This ring frames the camera's eye and holds its clear dome. Datum: the flat seat in the white face, on the eye's axis; z outward.

- Outside stands a translucent light ring, bore 24.0 mm at the seat, 4.1 high. At three o'clock, seen from the front, it has a key 3 mm wide that reaches in to a radius of 10.7.
- The dome has a flange of 18.4 mm from z = 0.6 to 1.6, put in from behind. Above it the dome is 16 mm across, with its top at z = 6.5.
- The camera's front glass lies at z = 0.5 and sees 60° to each side; don't shade it.
- Under the ring, at six o'clock, the seat has a free pocket 3 mm wide and 0.55 deep.

Wiping, licking and the odd claw are the only loads. 30,000 a year, to match the white ABS face.

White ABS matches the face and bonds well to it. The ring is injection moulded with a straight pull, gated under its foot, where the seat's pocket swallows the gate's stub.

A step at z = 1.6 traps the dome's flange: the bore is 18.6 mm below it and 16.2 above, which leaves 0.1 mm all round in both places. The dome therefore can't be pulled out forwards, even if its glue fails.

From z = 2.6 the mouth flares to 20.6 mm at the top, 4.3 mm up. Seen from the glass at z = 0.5, that leaves atan(10.3 / 3.8) = 70° to each side, against the 60° needed. The top edges are rounded by 0.7 mm, so there is little for a claw to catch.

The outside is 23.8 mm across at the foot, 0.1 clear of the light ring. A groove 3.2 mm wide takes the ring's key and fixes how the two stand to each other.

CAD program (CadQuery, mm):

```python
"""Camera bezel."""

import cadquery as cq

RIB_DRAFT = 0.6
EYE_HEIGHT = 4.3
RING_BORE = 24
RING_KEY = (10.7, 1.5)  # its inner end and half width
LENS_D = 16
LENS_FLANGE_D = 18.4
LENS_SEAT = 1.6


def bezel(outer):
    """A rounded ring round a lens, standing in the eye's seat."""
    bore = LENS_D / 2 + 0.1
    seat = LENS_FLANGE_D / 2 + 0.1
    section = (
        cq.Sketch()
        .polygon([
            (seat, 0),
            (outer, 0),
            (outer - 0.1, EYE_HEIGHT),
            (bore + 2.2, EYE_HEIGHT),
            (bore, LENS_SEAT + 1),
            (bore, LENS_SEAT),
            (seat, LENS_SEAT),
            (seat, 0),
        ])
        .vertices(">Y")
        .fillet(0.7)
    )
    return cq.Workplane("XZ").placeSketch(section).revolve(360, (0, 0, 0), (0, 1, 0))


key_start = RING_KEY[0] - 0.1
key = (
    cq.Workplane(cq.Plane(origin=(0, 0, EYE_HEIGHT + 0.1), xDir=(1, 0, 0), normal=(0, 0, -1)))
    .center((key_start + RING_BORE) / 2, 0)
    .rect(RING_BORE - key_start, 2 * (RING_KEY[1] + 0.1))
    .extrude(EYE_HEIGHT + 0.1, taper=RIB_DRAFT)
)

ring = bezel(RING_BORE / 2 - 0.1).cut(key)

result = ring
```
